Two of these, one on each side, let an operator lift a board fixture out of a soldering robot; 600 a year.

- Fixes to the fixture's upright side face by two M4 threads, 10 mm deep, 74 mm apart and 11 mm above the plate that the fixture stands on.
- That plate extends 16.5 mm past the side face, so fingers can't come from straight below close to it.
- On one side of the fixture the machine's table, 8 mm below the plate's top, extends 32 mm past the side face, under the whole handle.
- Guides 6 mm high stand on the plate from 66 mm either side of the handle's middle.
- Must not rise above the fixture's top, 18 mm over the plate, where the iron moves.
- Lifts about 0.5 kg with the other handle; allow 50 N for a jerk.
- Must feel cool after hours beside a soldering iron.

A bow handle suits fingers that come from above or outside. Acetal stays cool to the touch, is tough and needs no finish, and at this number milling from plate is cheaper than a mould.

The bow is 86 mm long and stands out 27 mm, past the edge of the plate below. Its opening is 62 mm wide and 17 mm deep, enough for three fingers. The grip bar is 10 mm thick and 12 mm high. Centred on the screws, it lies 5 to 17 mm above the plate, below the fixture's top. Over the table only 5 + 8 = 13 mm is left under the bar, tight for fingertips, so on that side it is pinched, with the fingers in the opening from above and the thumb outside; for half of 0.5 kg a light pinch is enough.

A 50 N jerk at the middle of the bar gives at most 50 x 62 / 4 = 775 N mm, and 775 / (10 x 12² / 6) = 3 MPa, which is little for acetal.

The M4 x 25 screws run the length of the legs. Their heads sink 10 mm into 8 mm counterbores, away from the palm, and 8 mm of thread holds in the fixture. Inner corners have a 6 mm radius for the cutter and the fingers, outer ones 2 mm.

CAD program (FreeCAD, mm):

```python
"""Fixture handle. x = 0 is the fixture's side face; z = 0 is the screws' height, 11 mm above the plate."""

import FreeCAD as App
import Part
from FreeCAD import Vector

LEFT = Vector(-1, 0, 0)
UP = Vector(0, 0, 1)
CLEARANCE = {3: 3.4, 4: 4.5, 5: 5.5, 6: 6.6, 8: 9}
COUNTERBORE = {3: 6.5, 4: 8, 6: 11}


def grid(xs, ys, zs):
    return [(x, y, z) for x in xs for y in ys for z in zs]


def both(half, middle=0):
    return (middle - half, middle + half)


HANDLE_L = 86
HANDLE_OUT = 27
HANDLE_BAR = 10
HANDLE_T = 12
HANDLE_SCREWS = grid([0], both((HANDLE_L - HANDLE_BAR) / 2 - 1), [0])


def shifted(points, x=0, y=0, z=0):
    return [(p[0] + x, p[1] + y, p[2] + z) for p in points]


def profile(corners, span):
    """An outline, drawn across z and extruded along it; a corner's third number is its radius."""
    points = [Vector(c[0], c[1], min(span)) for c in corners]
    face = Part.Face(Part.makePolygon(points + points[:1]))
    solid = face.extrude(UP * abs(span[1] - span[0]))
    middle = (span[0] + span[1]) / 2
    for x, y, radius in [c for c in corners if c[2:]]:
        corner = Vector(x, y, middle)
        edges = [e for e in solid.Edges if e.CenterOfMass.distanceToPoint(corner) < 1e-4]
        solid = solid.makeFillet(radius, edges)
    return solid


def holes(shape, d, points, way, depth):
    return shape.cut([Part.makeCylinder(d / 2, depth, Vector(*p), way) for p in points])


def counterbored(shape, m, points, way, depth, sunk):
    shape = holes(shape, CLEARANCE[m], points, way, depth)
    return holes(shape, COUNTERBORE[m], points, way, sunk)


outer, inner = HANDLE_L / 2, HANDLE_L / 2 - HANDLE_BAR - 2
part = profile([(0, -outer), (HANDLE_OUT, -outer, 2), (HANDLE_OUT, outer, 2), (0, outer), (0, inner), (HANDLE_OUT - HANDLE_BAR, inner, 6), (HANDLE_OUT - HANDLE_BAR, -inner, 6), (0, -inner)], both(HANDLE_T / 2))
part = counterbored(part, 4, shifted(HANDLE_SCREWS, HANDLE_OUT), LEFT, HANDLE_OUT, 10)

result = part.removeSplitter()
Part.show(result)
```
